- Connects the customer's tool to a cylinder's hollow push rod.
- Tool side: male thread M48 x 2, 63 long, with a thin locking nut. The thread's shoulder must let a spanner hold the piece while that nut is tightened.
- Rod side: z = 0 is the rod's front face, 80 in diameter. A 68 socket goes down to z = −15. Out of its floor come six M12 screws, 18 long, on a 42 circle with the first at 30°, and a 6 mm dowel 28 off centre at 0°, standing out 8.
- Load: 100 kN push and pull, repeated 10 million times.
- Open to dust and coolant mist.
- 200 needed each year.

Ten million load changes on a thread call for a tough steel, so the stud is turned from quenched and tempered 42CrMo4 bar and blackened.

Its 67.96 spigot centres it in the rod's socket. Six M12 threads, 21 deep, take the screws from behind, each with 100 / 6 = 17 kN of the pull. Their drilled ends stop about 10 mm short of the thread's relief, so the two weak places do not meet. The dowel stops the stud from turning on its screws.

Two flats, 60 apart and 22 long, take the spanner, so tightening the nut does not load the rod's guides. Next comes a relief of 45 diameter and 5 long, where the thread runs out. It is the smallest section: 100 kN / 1,590 mm² = 63 MPa. A 1.2 mm blend eases its corner against the flats.

The thread is weaker than the relief, because its roots are sharp notches. Push and pull load it with 100 kN / 1,670 mm² = 60 MPa each way, and a cut thread of this size lasts ten million changes only up to about 40 MPa each way. With a cut thread, the stud would therefore miss its life by about 20 MPa. So the thread is rolled into the already tempered bar, from a blank of about 46.7 diameter; that raises the limit to about 70 MPa, 10 above the load. The model below shows the finished thread as a plain 48 diameter, and a note beside its size calls for the rolling.

The part in build123d (millimetres):

```python
"""Rod end stud."""

import math
from collections import namedtuple
from build123d import *

Step = namedtuple("Step", "d to edge pitch cone groove")
Section = namedtuple("Section", "start outside inside blends", defaults=[(), ()])  # blends: rounded inside corners, as (diameter, z, radius)
HoleSize = namedtuple("HoleSize", "d depth pitch through reamed head head_depth", defaults=[0, False, False, 0, 0])
EDGE = 0.5  # chamfer on turned edges and at the mouths of tapped and reamed holes
LEAD_IN = 1  # chamfer on spigots, seats and shaft ends
SPIGOT_PLAY = 0.04
DRILL_POINT = 140


def step(d, to, edge=EDGE):
    """A diameter of a turned piece, and the z at which it ends."""
    return Step(d, to, edge, 0, False, False)


def seat(d, to):
    return step(d, to, LEAD_IN)


def male(thread, to):
    return Step(thread[0], to, 0.75 * thread[1], thread[1], False, False)


M12 = (12, 1.75)
DOWEL = (6, 16)  # ISO 2338: diameter, length
DOWEL_HOLE = HoleSize(DOWEL[0], DOWEL[1] / 2 + 0.5, reamed=True)
STUD_D = 68
STUD_SEAT = 15
STUD_SCREWS = 6
STUD_CIRCLE = 42
STUD_PIN_R = 28
STUD_THREAD = HoleSize(M12[0], 21, M12[1])
END_THREAD, END_THREAD_L, RELIEF_L, STUD_FLATS, STUD_FLATS_L = (48, 2), 63, 5, 60, 22  # rod end ISO 4395 M48 x 2; its thread is rolled after tempering, from a blank of about 46.7
END_L = STUD_FLATS_L + RELIEF_L + END_THREAD_L
STUD = Section(
    -STUD_SEAT,
    [seat(STUD_D - SPIGOT_PLAY, STUD_FLATS_L), step(END_THREAD[0] - 3, STUD_FLATS_L + RELIEF_L), male(END_THREAD, END_L)],
    blends=[(END_THREAD[0] - 3, STUD_FLATS_L, 1.2)],
)


def side_of(start, steps, way):
    """Corners (r, z) along the outside (way 1) or the bore (way -1), with the projecting edges chamfered."""
    points, z = [], start
    for k, s in enumerate(steps):
        before, after = steps[k - 1] if k else None, steps[k + 1] if k + 1 < len(steps) else None
        ends = []
        for other in (before, after):
            height = math.inf if other is None else way * (s.d - other.d) / 2
            plain = s.cone or height <= 0 or other is not None and (other.cone or other.groove and not s.pitch and height < 3)
            ends.append(0 if plain else min(s.edge, height))
        r = s.d / 2
        if not s.cone:
            points += [(r - way * ends[0], z), (r, z + ends[0])]
        points += [(r, s.to - ends[1]), (r - way * ends[1], s.to)]
        z = s.to
    return [p for k, p in enumerate(points) if not k or math.dist(p, points[k - 1]) > 1e-6]


def half_section(section):
    """The sketch that a turned piece is revolved from."""
    outside = side_of(section.start, section.outside, 1)
    inside = side_of(section.start, section.inside, -1) or [(0, section.start)]
    if inside[-1][1] < outside[-1][1]:
        inside += [(0, inside[-1][1])] * (inside[-1][0] > 0) + [(0, outside[-1][1])]
    face = Face(Wire.make_polygon(outside + inside[::-1]))
    for d, z, radius in section.blends:
        face = face.fillet_2d(radius, [face.vertices().sort_by_distance((d / 2, z, 0))[0]])
    return Plane.XZ * face


def sketch_of(*corners):
    return Plane.XZ * Face(Wire.make_polygon(corners))


def drilled_depth(hole):
    """How far the drill's full diameter goes: past a blind thread or reamed hole, for the tool's lead."""
    return hole.depth + (0 if hole.through else 2 * hole.pitch + hole.reamed)


def drill_size(hole):
    """The nearest stock drill, in steps of 0.05."""
    return round(20 * (hole.d - hole.pitch - 0.2 * hole.reamed + 0.05 * (hole.pitch == 1.25) - 0.05 * (hole.pitch == 1.75))) / 20


def point_length(d):
    return d / 2 / math.tan(math.radians(DRILL_POINT / 2))


class Drilled(BasePartObject):
    """A drilled, reamed or tapped hole with its counterbore, going down from each location."""

    def __init__(self, hole, flat=False):
        r, core, mouth = hole.d / 2, drill_size(hole) / 2, EDGE * bool(hole.pitch or hole.reamed)
        corners = [(0, 0)] + [(hole.head / 2, 0), (hole.head / 2, -hole.head_depth)] * bool(hole.head)
        corners += [(r + mouth, -hole.head_depth), (r, -hole.head_depth - mouth), (r, -hole.depth)]
        if hole.through or flat:
            corners += [(0, -hole.depth)]
        else:
            corners += [(core, -hole.depth), (core, -drilled_depth(hole)), (0, -drilled_depth(hole) - point_length(2 * core))]
        corners = [p for k, p in enumerate(corners) if not k or p != corners[k - 1]]
        super().__init__(Solid.revolve(sketch_of(*corners), 360, Axis.Z), mode=Mode.SUBTRACT)


def polar(circle, count, first=0):
    return [on_circle(circle, first + 360 * k / count) for k in range(count)]


def on_circle(circle, angle):
    return circle / 2 * math.cos(math.radians(angle)), circle / 2 * math.sin(math.radians(angle))


def on_rear(z, *points):
    """Places on a face that looks toward the rod, along -z."""
    return [Pos(x, y, z) * Rot(180, 0, 0) for x, y in points]


STUD_SCREWS_AT = polar(STUD_CIRCLE, STUD_SCREWS, 180 / STUD_SCREWS)
STUD_PIN_AT = (STUD_PIN_R, 0)

with BuildPart() as stud:
    revolve(half_section(STUD), Axis.Z)
    with PolarLocations(STUD_FLATS / 2, 2):
        Box(STUD_D, STUD_D, STUD_FLATS_L, align=(Align.MIN, Align.CENTER, Align.MIN), mode=Mode.SUBTRACT)
    with Locations(on_rear(-STUD_SEAT, *STUD_SCREWS_AT)):
        Drilled(STUD_THREAD)
    with Locations(on_rear(-STUD_SEAT, STUD_PIN_AT)):
        Drilled(DOWEL_HOLE)

result = stud.part
```
